Fingers wet with detergent or 70 % ethanol press the buttons of this freezer's control panel, and nothing may leak in through the panel's openings, though the display behind must stay readable. From the panel's centre, the steel front has a 76 x 50 mm display opening 5 mm right and 3 mm down, and three 13 mm holes 62 mm right at 16 mm pitch, each with a 7 mm button that waits 0.1 mm below the surface, moves 0.3 mm and needs 2.6 N; a 19 mm key switch with a 26 mm head passes through 116 mm left and 8 mm down. A frame with an opening of 266 x 62 mm and 12 mm corners surrounds the area, a coloured sheet with openings over display and buttons is glued on top, and 2,000 sets are built a year.

A single clear film, unbroken over display and buttons, seals all four openings at once. It is adhesive-backed polyester, cut on a steel-rule die.

The film has to give under a finger. At 0.15 mm it bends easily. A press moves it 0.4 mm, across the 3 mm ring between button and hole: √(3² + 0.4²) = 3.03 mm, a stretch of 0.9 %, which polyester springs back from.

The only hole is 20 mm, for the key switch. The switch's 26 mm head covers its edge by 3 mm all round. The outline is 265 x 61 mm with 11.5 mm corners, 0.5 mm inside the frame, so it drops in without curling up at the rim.

CAD program (CadQuery, mm):

```python
"""Panel film."""

import cadquery as cq

LOCK_D = 19
BEZEL_W = 296
BEZEL_H = 92
BEZEL_RIM = 15
OVERLAY = (BEZEL_W - 2 * BEZEL_RIM - 1, BEZEL_H - 2 * BEZEL_RIM - 1)
OVERLAY_R = 11.5
FILM_T = 0.15
KEY_AT = (-116, -8)


film = (
    cq.Workplane("XY")
    .rect(*OVERLAY)
    .extrude(FILM_T)
    .edges("|Z")
    .fillet(OVERLAY_R)
    .faces(">Z")
    .workplane(origin=(0, 0, FILM_T))
    .pushPoints([KEY_AT])
    .hole(LOCK_D + 1)
)

result = film
```
